The painted wooden case of an accordion needs bright protection on its four long corners and at their outer ends, where it gets knocked. Each corner is rounded to 5 mm and runs 50 mm from the bellows joint to the case's outer end. The walls are 9 mm thick, and a grille and a keyboard begin at their inner faces, so nothing may reach further in over the end. Damp hands touch the corners. The workshop needs 1,200 a year.

One piece should cover both the corner and its end, without a drawing tool. I cut it by laser from 0.5 mm stainless steel, which stands up to damp hands unpainted, and bend it on a brake.

The strip wraps the corner at 5 mm inside radius and reaches 9 mm along each face. The end cap also stops 9 mm in, level with the inner faces of the walls.

Flat sheet cannot fold over an end along a rounded edge. The cap therefore hangs on a single tab 3.5 mm wide, on the flat part of one leg. The tab bends at 0.5 mm inside radius, which leaves the cap 0.5 mm clear of the wood for glue. The cap's outer corner is rounded to 5 mm to follow the case.

Square laser-cut edges can cut the hands that touch them, and so can a sharp point where the cap ends at the outer face of the other leg. I therefore round that point to 1 mm, and have the flat blanks tumbled before they are bent, until every edge is free of burrs and rounded by about 0.1 mm.

The part in FreeCAD (millimetres):

```python
"""Treble corner. Wraps the corner at the origin; a case's strip has a tab bent over its outer end."""

import math

import FreeCAD as App
import Part
from FreeCAD import Vector

TREBLE_W = 50
CORNER_R = 5
STRIP_T, STRIP_LEG, STRIP_GAP = 0.5, 9, 0.5
POINT_R = 1  # where the cap ends at the outer face of the other leg
# The flat blank is tumbled before bending: every edge is rounded by about 0.1, which isn't drawn
length = TREBLE_W
capped = True


def corner_arc(radius):
    mid = -CORNER_R + radius * math.cos(math.radians(45))
    end = -CORNER_R + radius
    return Part.Arc(
        Vector(-CORNER_R, end, 0), Vector(mid, mid, 0), Vector(end, -CORNER_R, 0)
    ).toShape()


def upright_edges(shape, x, y):
    return [
        e for e in shape.Edges
        if all(math.hypot(v.X - x, v.Y - y) < 1e-4 for v in e.Vertexes)
    ]


inner = corner_arc(CORNER_R)
outer = corner_arc(CORNER_R + STRIP_T)
leg_x = Part.makePolygon([
    Vector(-CORNER_R, STRIP_T, 0),
    Vector(-STRIP_LEG, STRIP_T, 0),
    Vector(-STRIP_LEG, 0, 0),
    Vector(-CORNER_R, 0, 0),
])
leg_y = Part.makePolygon([
    Vector(0, -CORNER_R, 0),
    Vector(0, -STRIP_LEG, 0),
    Vector(STRIP_T, -STRIP_LEG, 0),
    Vector(STRIP_T, -CORNER_R, 0),
])
profile = Part.Wire(leg_x.Edges + [inner] + leg_y.Edges + [outer])
strip = Part.Face(profile).extrude(Vector(0, 0, length))

if capped:
    bend = Part.makePlane(
        STRIP_LEG - CORNER_R - STRIP_GAP, STRIP_T, Vector(-STRIP_LEG, 0, length)
    ).revolve(Vector(0, -STRIP_GAP, length), Vector(1, 0, 0), 90)
    cap = Part.makeBox(
        STRIP_LEG + STRIP_T,
        STRIP_LEG - STRIP_GAP,
        STRIP_T,
        Vector(-STRIP_LEG, -STRIP_LEG, length + STRIP_GAP),
    )
    cap = cap.makeFillet(CORNER_R, upright_edges(cap, STRIP_T, -STRIP_GAP))
    cap = cap.makeFillet(POINT_R, upright_edges(cap, STRIP_T, -STRIP_LEG))
    strip = strip.multiFuse([bend, cap]).removeSplitter()

result = strip
Part.show(result)
```
